- Lower half of a wrist box that holds an air manifold on a glove's cuff.
- Datum: the cuff's face; x to the fingers, y to the thumb, z up.
- The cuff is flat only from y = 0 to 29, and reaches out to y = -18. A 6 mm hole in it at x = -4, y = 29 lets a screw and its driver through.
- ABS rivet plates, 12 x 5.5 mm, hold from below. Each has two studs, 6.5 mm apart along y and 2.8 mm long, with 2.7 mm weld bands.
- Manifold: 7.4 mm tube along y at x = 3, z = 10.5, 59.4 mm long over its stoppers.
- 6 mm tubes leave at that height: forward at y = ±8.5 and ±25.5, rearward at y = ±20.5. The rear two get pulled in use.
- Lid: meets the base at z = 10.5; its two screw bosses, 4.6 mm wide, reach down to z = 4.4 at x = -4, y = ±29. Two 2.2 x 9.5 mm screws from below, with heads 4.2 mm wide and 1.8 mm high, must not touch the wrist.
- Room: 80 x 50 mm.
- 30,000 a year.

The studs need ABS to weld to, and 30,000 a year pays for an injection mould. The base is parted at z = 10.5, the manifold's axis, so manifold and tubes drop into open half-rounds.

Outside it is 73 x 41.5 mm, with 2.2 mm walls and 2 degrees of draft. Four plates fit on the flat of the cuff, at x = -13 and 9, y = 7 and 23. Above them the floor is thickened to 3 mm, because the studs are 2.8 mm long.

Two ribs at y = ±14.2 cradle the manifold between the tubes. The forward notches are 7 mm wide, 0.5 mm a side more than the tubes. The rear ones are 5.5 mm and pinch the 6 mm tubes, which takes some of a pull off the barbs.

The screws sit at x = -4, y = ±29, in wells 2.4 mm deep, which sinks the heads by 0.6 mm. A lip 1 mm thick and 1.4 mm high locates the lid.

CAD program (build123d, mm):

```python
"""Box base."""

from build123d import *

BACK_Z = 76
DRAFT, LEAD_IN = 0.6, 0.3
RIVET_PITCH = 6.5
SINK = 0.2
STUD_D = 2.4
STUD_HOLE_L = 5
PLATE_W = 5.5
BARB_L = 6
BOX_OUTLINE = [(-21.5, 32, 4), (-2, 38, 28), (15, 32, 8), (20, 8, 70)]
PORT_H = 10.5
WALL = 2.2
BOX_DRAFT = 2
HEADER_X = 3
HEADER_D = 7.4
BRANCH_Y = {"index": 25.5, "middle": 8.5, "ring": -8.5, "little": -25.5}
REAR_Y = 20.5
RIB_Y, RIB_T, LIP_H, LIP_PLAY = 14.2, 1.2, 1.5, 0.2
SKIRT_T, CRADLE_PLAY, NOTCH_D, GRIP_D = 1, 0.3, 7, 5.5  # the two rear notches pinch their tubes, as strain relief
SCREW_X, SCREW_Y, WELL_D, WELL_H = -4, 29, 4.8, 2.4  # a screw head in a well under each end of the base
SCREW_D = 2.2
SCREW_GRIP = 2
TOWER_D = 7.6
BOX_RIVET_X, BOX_RIVET_Y, BOX_PAD_H = (-13, 9), (7, 23), 3  # four rivet plates hold the base on the cuff
ON_FLOOR = (Align.CENTER, Align.CENTER, Align.MIN)
SCREW_SPOTS = [(SCREW_X, -SCREW_Y), (SCREW_X, SCREW_Y)]
STUD_SPOTS = [Pos(0, side * RIVET_PITCH / 2) for side in (-1, 1)]
BOX_RIVETS = [Pos(x, y) for x in BOX_RIVET_X for y in BOX_RIVET_Y]
BOX_AT = Pos(0, 0, BACK_Z)
MANIFOLD_AT = BOX_AT * Pos(HEADER_X, 0, PORT_H)
PORT_AT = {d: MANIFOLD_AT * Pos(HEADER_D / 2 + 0.5, y, 0) for d, y in BRANCH_Y.items()}
PORT_AT["thumb"], PORT_AT["hose"] = (MANIFOLD_AT * Pos(-HEADER_D / 2 - 0.5, y, 0) * Rot(0, 0, 180) for y in (REAR_Y, -REAR_Y))


def stud_holes(rivet=Pos(), base=-SINK, depth=STUD_HOLE_L):
    """The holes for a rivet plate's studs, with a lead-in"""
    hole = Rot(0, -90, 0) * turned([(base, STUD_D + LEAD_IN), (base + LEAD_IN, STUD_D), (base + depth, STUD_D - 0.1)])
    return [rivet * spot * hole for spot in STUD_SPOTS]


def turned(profile):
    """A body about x from (x, diameter) points."""
    with BuildPart() as body:
        with BuildSketch():
            Polygon((profile[0][0], 0), (profile[-1][0], 0), *[(x, d / 2) for x, d in profile[::-1]], align=None)
        revolve(axis=Axis.X)
    return body.part


def box_outline(inset=0):
    corners = [*[(x, -y, radius) for x, y, radius in BOX_OUTLINE], *BOX_OUTLINE[::-1]]
    with BuildSketch() as outline:
        Polygon(*[corner[:2] for corner in corners], align=None)
        if inset:
            offset(amount=-inset, kind=Kind.INTERSECTION)
        for x, y, radius in corners:
            fillet(outline.vertices().sort_by_distance((x, y, 0))[0], radius - inset)
    return outline.sketch


def box_half(way_up, depth, inset, edge):
    """Base (-1) or lid (1) as a drafted solid from the parting, with a round edge."""
    with BuildPart() as half:
        extrude(Pos(0, 0, PORT_H) * box_outline(inset), depth, dir=(0, 0, way_up))
        draft(half.faces().sort_by(Axis.Z)[1:-1], Plane((0, 0, PORT_H), z_dir=(0, 0, way_up)), BOX_DRAFT)
        fillet(half.edges().group_by(Axis.Z)[0 if way_up < 0 else -1], edge)
    return half.part


def tube_notches(rise):
    """The ways for the six tubes and the seat of the header, open by rise toward the other half."""
    with BuildPart() as notches:
        for name, port in PORT_AT.items():
            width, start = (NOTCH_D, 0) if name in BRANCH_Y else (GRIP_D, 2 * BARB_L)
            with BuildSketch(Plane(BOX_AT.inverse() * port * Pos(start, 0, 0) * Rot(0, 90, 0))):
                Circle(width / 2)
                with Locations((-rise / 2, 0)):
                    Rectangle(abs(rise), width)
            extrude(amount=25 - start)
        with Locations((HEADER_X, 0, PORT_H)):
            Cylinder((HEADER_D + CRADLE_PLAY) / 2, 2 * RIB_Y + 4, rotation=(90, 0, 0))
    return notches.part


def box_ribs(root_z):
    """Cradles for the manifold, from the floor or the ceiling to the parting"""
    with BuildPart() as ribs:
        with BuildSketch(Plane.XY.offset(root_z)):
            with Locations((HEADER_X, -RIB_Y), (HEADER_X, RIB_Y)):
                Rectangle(HEADER_D + 3, RIB_T)
        extrude(amount=PORT_H - root_z, taper=DRAFT)
    return ribs.part


def box_stud_holes():
    return [hole for rivet in BOX_RIVETS for hole in stud_holes(rivet, 0, BOX_PAD_H)]


with BuildPart() as base:
    add(box_half(-1, PORT_H, 0, 3))
    add(box_half(-1, PORT_H - WALL, WALL, 3 - WALL), mode=Mode.SUBTRACT)
    add(box_ribs(WALL / 2))
    with BuildSketch(Plane.XY.offset(PORT_H)):  # the lip that locates the lid
        add(box_outline(SKIRT_T + LIP_PLAY))
        add(box_outline(WALL), mode=Mode.SUBTRACT)
    extrude(amount=LIP_H - 0.1)
    with Locations(*SCREW_SPOTS):
        Cone(TOWER_D / 2 + 0.1, TOWER_D / 2, WELL_H + SCREW_GRIP, align=ON_FLOOR)
        Cone(WELL_D / 2 + 0.05, WELL_D / 2, WELL_H, align=ON_FLOOR, mode=Mode.SUBTRACT)
        Cylinder(SCREW_D / 2 + 0.15, PORT_H, align=ON_FLOOR, mode=Mode.SUBTRACT)
    with BuildSketch(Plane.XY.offset(WALL)):  # pads for the rivets' studs
        with Locations(*BOX_RIVETS):
            SlotCenterToCenter(RIVET_PITCH, PLATE_W, rotation=90)
    extrude(amount=BOX_PAD_H - WALL)
    add(box_stud_holes(), mode=Mode.SUBTRACT)
    add(tube_notches(LIP_H), mode=Mode.SUBTRACT)

result = base.part
```
